- Ring between a pipette's return spring and its piston seal. It keeps the O-ring on the floor of its gland while the piston moves.
- Datum: top of the O-ring, on the piston axis.
- Below: O-ring, 3.8 mm bore, 1.5 mm cord.
- Around: gland bore, 6.6 mm.
- Through it: steel piston, 4 mm, sliding 19.4 mm. At assembly the piston comes blind from above; its end is chamfered to 3.2 mm.
- Above: coil spring, 6.2 mm outside, 0.6 mm wire, pressing with 5.5 to 8.8 N.
- Silicone grease and sample vapour are present.
- Needed: 100,000 a year.

Acetal slides well on steel and will not score the piston, and a straight-pull moulding suits so simple a ring.

The outside is 6.4 mm, which leaves 0.1 mm a side in the gland. The bore is 4.25 mm, or 0.125 mm a side on the piston, so the seal guides the piston and the follower does not rub hard.

The lower face is flat and covers most of the cord. At 8.8 N it presses with 8.8 / 18 mm² = 0.5 MPa.

The top millimetre of the bore opens to 4.85 mm as a funnel for the blind piston. It stays inside the spring's 5 mm inner diameter, so the wire lands wholly on flat material. With a height of 2.5 mm, 1.5 mm of straight bore remains below the funnel.

The model, in CadQuery:

```python
"""Seal follower. Slides in the gland, so that the return spring keeps the O-ring on its floor; a funnel leads the piston in"""

import cadquery as cq

PLAY = 0.25
MARGIN = 0.3
PISTON_D = 4
FOLLOWER_D, FOLLOWER_H = 6.4, 2.5

r, bore = FOLLOWER_D / 2, (PISTON_D + PLAY) / 2
result = (
    cq.Workplane("XZ")
    .polyline([(bore, 0), (r, 0), (r, FOLLOWER_H), (bore + MARGIN, FOLLOWER_H), (bore, FOLLOWER_H - 1)])
    .close()
    .revolve(360, (0, 0), (0, 1))
)
```
